- Job: the frame of a small steering servo, holding motor and angle sensor below and gears above. It passes a 41 × 20.5 mm opening.
- Datum: case centre at the upper joint, z up. Lower joint at z -18.
- Motor, x -9.9: 17 mm can, face at z -2, boss 5 × 1.3, two M1.6 screws at y ±5.5. Its pinion is 3.8 across; the shaft ends at z 2.05.
- First gear, x -0.9: on a 1.5 mm pin; wheel 15.4 across, z 0.25 to 1.25, meshing with that pinion. It enters sideways.
- Second gear, x -9.9: on a 1.5 mm pin; hollow below, 7.6 across up to z 5.9.
- Output gear, x 10.1: bore 5.46, underside z 2.4, web z 5.45; up to 55 N sideways.
- Sensor, x 10.1: body 11 × 11 × 4.3, top at z -3.4, 5 mm bush, 3.2 mm shaft rising through.
- Top case: walls 0.95 thick. Four 2 mm screws pass at (±17.7, ±7.6).
- 200,000 a year.

Everything hangs on one deck, so the lower seats of all the axes lie in one ABS moulding, cored from both sides. The deck is 1.4 mm thick.

The second gear's pin stands directly over the motor pinion. A 7 mm tower bridges the pinion and carries the pin inside the gear's hollow. A window in its side lets the first gear reach the pinion and slide in. Both pin sockets are 1.48 mm, for a press fit.

The output gear runs on a 5.4 mm hollow spigot, and the sensor shaft rises through it. The step below the spigot takes thrust. It is flattened on one side, because a full 8 mm circle would cut into the first wheel.

Two hooks with 0.35 mm barbs hold the sensor. Windows in the deck form the barbs without side cores, and four crush ribs stop the body turning.

A low lip locates the top case, and two 3.2 mm guides line it up before the pins enter.

CAD program (CadQuery, mm):

```python
"""Middle case. The origin lies under the middle of the servo's base: z 23 here is z 0 of the datum, the upper joint."""

import math
import cadquery as cq

CASE_L = 40
CASE_W = 20
CORNER_R = 0.8
EDGE_BREAK = 0.15
HIGH_SEAM = 23
LOW_SEAM = 5
DRAFT, SHORT_DRAFT = 0.5, 1  # degrees, on deep and on shallow walls
WALL = 1.2
GEARBOX_WALL = 0.95
ROOM_R, ROOT_R = 0.6, 0.35  # upright inside corners, and those at floors and webs
LIP_T, LIP_H, LIP_PLAY = 0.9, 0.9, 0.1  # lips and tabs that locate the covers
TAB_L = 3
GUIDE_X, GUIDE_H = -13.6, 3.2  # two tall tabs turn the top case into line before the gear pins meet their sockets
LEAD_IN, BORE_LEAD_IN = 0.3, 0.1  # chamfers on seats and guides, and at the mouths of the pin sockets
RUNNING_PLAY = 0.04
SEAT_PLAY, CLEARANCE = 0.1, 0.25  # beside parts that are only held, and at faces that must not touch
EAR_Z = 26.7
STAGE_1 = (0.3, 10, 50, 20, 0.3)  # the brass pinion has the module of the finest hob, not 0.25
STAGE_4 = (0.5, 11, 33, 25, 0.2)
OUTPUT_X = 10.1
MIDDLE_X = OUTPUT_X - STAGE_4[0] * (STAGE_4[1] + STAGE_4[2]) / 2
MOTOR_X = MIDDLE_X - STAGE_1[0] * (STAGE_1[1] + STAGE_1[2]) / 2
END_PLAY = 0.05
PAD_H, PAD_D = 0.2, 3.6  # thrust pads round the pins
BELL_Z = 28.9
PIN_D = 1.5
PIN_PRESS = 0.02
LONG_PIN_Z = 21.5
SHORT_PIN_Z = 27
HUB_D = 8
HUB_Z = 25.4
DECK_T, MOTOR_PAD_D, MOTOR_Z = 1.4, 14.4, 21
TOWER_D, TOWER_BORE, TOWER_TOP_Z, TOWER_WINDOW_X, TOWER_WINDOW_Z = 7, 4.4, 26.8, 1, 25.5
SPIGOT_D, SPIGOT_BORE, SPIGOT_TOP_Z, SPIGOT_FLAT = 5.4, 3.5, 28.2, 3.05
CRADLE_H, CRADLE_ANGLE, CRADLE_GAP = 6, 80, 0.15
HOOK_W, HOOK_T, HOOK_PLAY, BARB, BARB_L, HOOK_WINDOW = 3, 0.9, 0.2, 0.35, 1.4, 1.3
KEY_X, KEY_T, KEY_W, KEY_H, KEY_CRUSH = 3.9, 0.9, 1.8, 4.2, 0.06
MOTOR_D = 17
MOTOR_BOSS_D = 5
MOTOR_BOSS_H = 1.3
MOTOR_SCREW_Z = 22.6
MOTOR_SCREW_D = 1.6
MOTOR_SCREW_Y = 5.5
POT_W, POT_H, POT_Z = 11, 4.3, 19.6
POT_BUSH_D = 5
SCREW_X = 17.7
SCREW_Y = 7.6
SCREW_HOLE_D = 2.2
TOP_BOSS_R = 1.75
TUBE_R = 2.1
SCREW_PLACES = [(sx * SCREW_X, sy * SCREW_Y) for sx in (1, -1) for sy in (1, -1)]


def lean(height, angle=DRAFT):
    """How far a drafted wall moves over a height."""
    return height * math.tan(math.radians(angle))


HIGH_L, HIGH_W = (size - 2 * lean(EAR_Z - HIGH_SEAM) for size in (CASE_L, CASE_W))
LOW_L, LOW_W = (size + 2 * lean(HIGH_SEAM - LOW_SEAM) for size in (HIGH_L, HIGH_W))
DECK_Z = HIGH_SEAM - DECK_T
BARB_Z = POT_Z - POT_H - HOOK_PLAY


def drafted(sketch, z_from, z_to, angle=DRAFT):
    """A prism that has the sketch's size at z_from and narrows toward z_to."""
    return cq.Workplane("XY", origin=(0, 0, z_from)).placeSketch(sketch).extrude(z_to - z_from, taper=angle)


def post(x, y, d, z_from, z_to, angle=SHORT_DRAFT):
    """A round boss or hole that is d across at z_from and narrows toward z_to."""
    height, start, way = abs(z_to - z_from), cq.Vector(x, y, z_from), cq.Vector(0, 0, z_to - z_from)
    if not angle:
        return cq.Workplane(obj=cq.Solid.makeCylinder(d / 2, height, start, way))
    return cq.Workplane(obj=cq.Solid.makeCone(d / 2, d / 2 - lean(height, angle), height, start, way))


def lead_in(x, y, d, z, way, size=LEAD_IN):
    """The chamfer at the mouth of a hole that runs up (way 1) or down (way -1) from z."""
    return post(x, y, d + 2 * size, z, z + way * size, 45)


def pin_socket(x, d, mouth, floor, chamfer_size):
    """The round, blind socket of a gear pin, with its lead-in."""
    return post(x, 0, d, mouth, floor, 0).union(lead_in(x, 0, d, mouth, math.copysign(1, floor - mouth), chamfer_size))


def plate(length, width, radius=0, x=0, y=0):
    """A rectangle about x, y."""
    sketch = cq.Sketch().push([(x, y)]).rect(length, width).reset()
    return sketch.vertices().fillet(radius).reset() if radius else sketch


def side_prism(points, width):
    """An outline in x and z, drawn out across the case."""
    return cq.Workplane("XZ").polyline(points).close().extrude(width / 2, both=True)


def room_outline(length, width, boss_r, radius=ROOM_R):
    """The inside of a case piece: a rectangle less the four screw bosses."""
    x, y = SCREW_X - boss_r + 0.01, SCREW_Y - boss_r + 0.01
    return (
        cq.Sketch()
        .rect(length, width)
        .rarray(2 * (SCREW_X + boss_r), 2 * (SCREW_Y + boss_r), 2, 2)
        .rect(4 * boss_r, 4 * boss_r, mode="s")
        .reset()
        .vertices(cq.selectors.BoxSelector((-x, -y, -1), (x, y, 1)))
        .fillet(boss_r)
        .reset()
        .vertices(">X or <X or >Y or <Y")
        .fillet(radius)
        .reset()
    )


def hook_windows():
    """The openings in the deck through which the mould forms the barbs of the potentiometer's hooks."""
    y = POT_W / 2 + SEAT_PLAY + lean(HIGH_SEAM - BARB_Z) - HOOK_WINDOW / 2
    return [drafted(plate(HOOK_W + 0.6, HOOK_WINDOW, x=OUTPUT_X, y=way * y), HIGH_SEAM, BARB_Z) for way in (1, -1)]


def tower_window():
    """The opening in deck and tower through which gear 1 reaches the motor pinion."""
    edge = MOTOR_X + TOWER_WINDOW_X
    side = [(edge - lean(TOWER_WINDOW_Z - MOTOR_Z, SHORT_DRAFT), MOTOR_Z), (MIDDLE_X, MOTOR_Z), (MIDDLE_X, TOWER_WINDOW_Z), (edge, TOWER_WINDOW_Z)]
    window = post(MOTOR_X, 0, TOWER_D + 2 * lean(HIGH_SEAM - MOTOR_Z, SHORT_DRAFT), MOTOR_Z, TOWER_WINDOW_Z)
    return window.intersect(side_prism(side, CASE_W))


r, t, low = MOTOR_D / 2 + CRADLE_GAP, 1, DECK_Z - CRADLE_H
cradle = (
    cq.Workplane("XZ")
    .polyline([(r, DECK_Z), (r + lean(CRADLE_H), low), (r + t, low), (r + t + lean(CRADLE_H), DECK_Z)])
    .close()
    .revolve(CRADLE_ANGLE, (0, 0, 0), (0, 1, 0))
    .rotate((0, 0, 0), (0, 0, 1), -CRADLE_ANGLE / 2)
    .translate((MOTOR_X, 0, 0))
)

case = drafted(plate(LOW_L, LOW_W, CORNER_R + lean(HIGH_SEAM - LOW_SEAM)), LOW_SEAM, HIGH_SEAM)
case = case.faces(">Z").edges().chamfer(EDGE_BREAK)
room = drafted(room_outline(LOW_L - 2 * WALL, LOW_W - 2 * WALL, TUBE_R), LOW_SEAM, DECK_Z)
case = case.cut(room.faces(">Z").edges().fillet(ROOT_R))

# Lip that locates the top case between its screw bosses, and its two guides
inset, short = GEARBOX_WALL + LIP_PLAY + LIP_T / 2, TOP_BOSS_R + 0.5
for way in (1, -1):
    guide = drafted(plate(TAB_L, LIP_T, x=GUIDE_X, y=way * (HIGH_W / 2 - inset)), HIGH_SEAM, HIGH_SEAM + GUIDE_H)
    case = (
        case
        .union(drafted(plate(2 * (SCREW_X - short), LIP_T, y=way * (HIGH_W / 2 - inset)), HIGH_SEAM, HIGH_SEAM + LIP_H, 5))
        .union(drafted(plate(LIP_T, 2 * (SCREW_Y - short), x=way * (HIGH_L / 2 - inset)), HIGH_SEAM, HIGH_SEAM + LIP_H, 5))
        .union(guide.faces(">Z").edges(">Y" if way > 0 else "<Y").chamfer(LEAD_IN))
    )

# Motor seat and cradle, and the tower that bridges the pinion and carries the short pin
case = (
    case
    .union(post(MOTOR_X, 0, MOTOR_PAD_D, DECK_Z, MOTOR_Z, 10))
    .union(cradle)
    .union(post(MOTOR_X, 0, TOWER_D, HIGH_SEAM, TOWER_TOP_Z))
    .union(post(MOTOR_X, 0, PAD_D + 0.2, TOWER_TOP_Z, BELL_Z - END_PLAY))
    .cut(tower_window())
    .cut(post(MOTOR_X, 0, MOTOR_BOSS_D + RUNNING_PLAY, MOTOR_Z, MOTOR_Z + MOTOR_BOSS_H + CLEARANCE, 0))
    .cut(post(MOTOR_X, 0, TOWER_BORE, MOTOR_Z, TOWER_WINDOW_Z))
    .cut(lead_in(MOTOR_X, 0, MOTOR_BOSS_D + RUNNING_PLAY, MOTOR_Z, 1))
)

# Holes of the motor screws, their heads sunk clear of gear 2
for y in (MOTOR_SCREW_Y, -MOTOR_SCREW_Y):
    case = case.cut(post(MOTOR_X, y, MOTOR_SCREW_D + 0.2, MOTOR_Z, HIGH_SEAM, 0))
    case = case.cut(post(MOTOR_X, y, 2 * MOTOR_SCREW_D + 0.3, MOTOR_SCREW_Z, HIGH_SEAM, 0))

# Sockets of the gear pins
case = case.union(post(MIDDLE_X, 0, PAD_D, HIGH_SEAM, HIGH_SEAM + PAD_H)).union(post(MIDDLE_X, 0, PAD_D, DECK_Z, MOTOR_Z))
for x, mouth, floor in ((MIDDLE_X, HIGH_SEAM + PAD_H, LONG_PIN_Z), (MOTOR_X, BELL_Z - END_PLAY, SHORT_PIN_Z)):
    case = case.cut(pin_socket(x, PIN_D - PIN_PRESS, mouth, floor, BORE_LEAD_IN))

# Hollow spigot on which the output gear runs; its step is flattened toward gear 1
step_z, flat_x = HUB_Z - END_PLAY, OUTPUT_X - SPIGOT_FLAT
flat = [(flat_x, HIGH_SEAM), (flat_x + lean(step_z - HIGH_SEAM, SHORT_DRAFT), step_z), (flat_x - 2, step_z), (flat_x - 2, HIGH_SEAM)]
case = (
    case
    .union(post(OUTPUT_X, 0, HUB_D, HIGH_SEAM, step_z))
    .cut(side_prism(flat, HUB_D))
    .union(post(OUTPUT_X, 0, SPIGOT_D, step_z, SPIGOT_TOP_Z - 0.2, 0))
    .union(post(OUTPUT_X, 0, SPIGOT_D, SPIGOT_TOP_Z - 0.2, SPIGOT_TOP_Z, 45))
)

# Seat and snap hooks of the potentiometer
case = (
    case
    .union(post(OUTPUT_X, 0, POT_BUSH_D + 2 * WALL, DECK_Z, POT_Z))
    .cut(post(OUTPUT_X, 0, POT_BUSH_D + SEAT_PLAY, POT_Z, DECK_Z, 0))
    .cut(lead_in(OUTPUT_X, 0, POT_BUSH_D + SEAT_PLAY, POT_Z, 1))
    .cut(post(OUTPUT_X, 0, SPIGOT_BORE + 2 * lean(SPIGOT_TOP_Z - DECK_Z), DECK_Z, SPIGOT_TOP_Z, DRAFT))
)
face, tip = POT_W / 2 + SEAT_PLAY, POT_W / 2 - BARB
back = face + HOOK_T + lean(DECK_Z - BARB_Z, SHORT_DRAFT)
ramp = [(tip - 1, BARB_Z - 0.3), (tip, BARB_Z - 0.3), (face + 0.2, BARB_Z - BARB_L), (tip - 1, BARB_Z - BARB_L)]
for way in (1, -1):
    hook = plate(HOOK_W + 0.2, back - tip + 0.1, x=OUTPUT_X, y=way * (back + tip - 0.1) / 2)
    case = case.union(drafted(hook, DECK_Z, BARB_Z - BARB_L, SHORT_DRAFT)).cut(
        cq.Workplane("YZ", origin=(OUTPUT_X, 0, 0))
        .polyline([(way * y, z) for y, z in ramp])
        .close()
        .extrude(HOOK_W, both=True)
    )
for window in hook_windows():
    case = case.cut(window)

# Four crush ribs keep the potentiometer's body from turning
key_y = (POT_W + KEY_W) / 2 - KEY_CRUSH
for sx in (1, -1):
    for sy in (1, -1):
        case = case.union(drafted(plate(KEY_T, KEY_W, x=OUTPUT_X + sx * KEY_X, y=sy * key_y), DECK_Z, DECK_Z - KEY_H))

# Holes of the case screws
for x, y in SCREW_PLACES:
    case = case.cut(post(x, y, SCREW_HOLE_D + 2 * lean(HIGH_SEAM - LOW_SEAM), LOW_SEAM, HIGH_SEAM, DRAFT))

result = case
```
